A sweeper needs 1,200 of these a year, four in each machine, to give an upright 2 mm sheet wall a place for an M6 screw whose axis stands 10.5 mm out from the wall, level with its top edge. Two hold studs, screwed in from below and locked by a nut on top, for a filter lid that is opened often; the other two take long screws from above, through 12 mm spacers, for a bar that holds down four 32 kg batteries. If a jolt lifts the batteries with their own weight, each of those two screws pulls up with about 630 N. Outward from the screw's axis there are 11.5 mm of room.

One small plate serves both places if it is tapped, because then a screw can enter from either side. It is laser cut from 4 mm S235, 30 mm wide and 19.5 mm deep, with an M6 thread that has four turns.

The straight rear edge is welded to the wall, 10.5 mm from the hole. That leaves 4.5 mm between the wall and a 12 mm spacer, enough for the weld. The outer edge lies 9 mm beyond the hole, inside the 11.5 mm of room, and its corners are rounded to 6 mm.

The batteries' pull bends the plate at the weld: 630 x 10.5 / 80 = 83 MPa, about a third of yield. A 3 mm plate would see 147 MPa and have one thread less. It is powder coated after welding with the thread masked.

CAD program (CadQuery, mm):

```python
"""Screw lug."""

import cadquery as cq

PLATE = 4
LUG_HOLE = 10.5

corners = [(-15, -LUG_HOLE), (15, -LUG_HOLE), (15, 9), (-15, 9)]
t = PLATE
d = 6

result = (
    cq.Workplane("XY")
    .polyline(corners)
    .close()
    .extrude(t)
    .edges("|Z and >Y")
    .fillet(6)
    .faces(">Z")
    .workplane(origin=(0, 0, 0))
    .hole(d)
)
```
